A 78 mm chromed rod slides 275 mm in and out of a barrel's mouth. It needs guiding there, and the rod seal needs something to lean on. Design the part that does both.

Measure outward from the seal's heel. The barrel's bore is 82 mm up to 9, opens at 45 degrees to 83 mm at 9.5, and stays 83 beyond. A snap ring closes the space at 12.5.

Oil at 180 bar presses the seal against this part, with 9 kN passing through it to the snap ring. The seal must not be squeezed into any gap. Side load is small, but the mouth can go 0.13 mm oval under the bed's load, and the rod must not bind. The part must not drop into the seal's space while the rod is out. It sits on the dry side of the seal and runs on the film of hydraulic oil that the rod brings past it, from -30 to +80 °C; 1,500 a year.

Phosphor bronze runs well on chrome, and a plain bush turned from tube is cheap at this number. It stays a closed ring, since a split would give the seal a slot to creep into.

The bore is 78.1 and the outside 81.9: 0.05 mm a side to the rod, and the same to the barrel. Together that is 0.2 on the diameter, more than the 0.13 of ovality, so the rod stays free. The price is 0.10 mm of radial play in all.

The length is 12.5, which fills the space from the seal's heel to the snap ring. Near the outer end an 82.8 mm collar with a 45 degree shoulder hangs on the barrel's ledge and keeps the bush out of the seal's groove when the rod is away.

CAD program (FreeCAD, mm):

```python
"""Bearing ring 78."""

import FreeCAD as App
import Part
from FreeCAD import Vector

FIT = 0.1  # play of a running or slip fit, across the diameter or the width
RODS = (78, 63, 48)  # first stage, second stage, plunger; over the chrome
GAP = 2  # oil gap between a stage and the bore round it
THROAT = 2.5
THROAT_L = 16.5
SNAP = (3.25, 12, 1.6)  # for the snap ring over the bearing ring
SEAL = (4, 26, 8.3)  # 0.3 longer than the seal
SNAP_T = 1.5
BEARING_L = SEAL[1] - SNAP[1] - SNAP_T  # it ends flush with the seal's groove
COLLAR, COLLAR_Z = THROAT - FIT, SEAL[1] - THROAT_L + FIT  # the bearing ring hangs in the throat by it


def make_bearing_ring(rod):
    """A closed bronze bush, centred by the honed bore. It guides the rod, and backs the seal's heel to 0.05 from it."""
    b, r, collar = (rod + FIT) / 2, rod / 2 + GAP - FIT / 2, rod / 2 + COLLAR
    points = [(b, 0), (r, 0), (r, COLLAR_Z - collar + r), (collar, COLLAR_Z), (collar, BEARING_L), (b, BEARING_L)]
    profile = Part.makePolygon([Vector(x, 0, z) for x, z in points + points[:1]])
    return Part.Face(profile).revolve(Vector(0, 0, 0), Vector(0, 0, 1), 360)


result = make_bearing_ring(RODS[0])
Part.show(result)
```
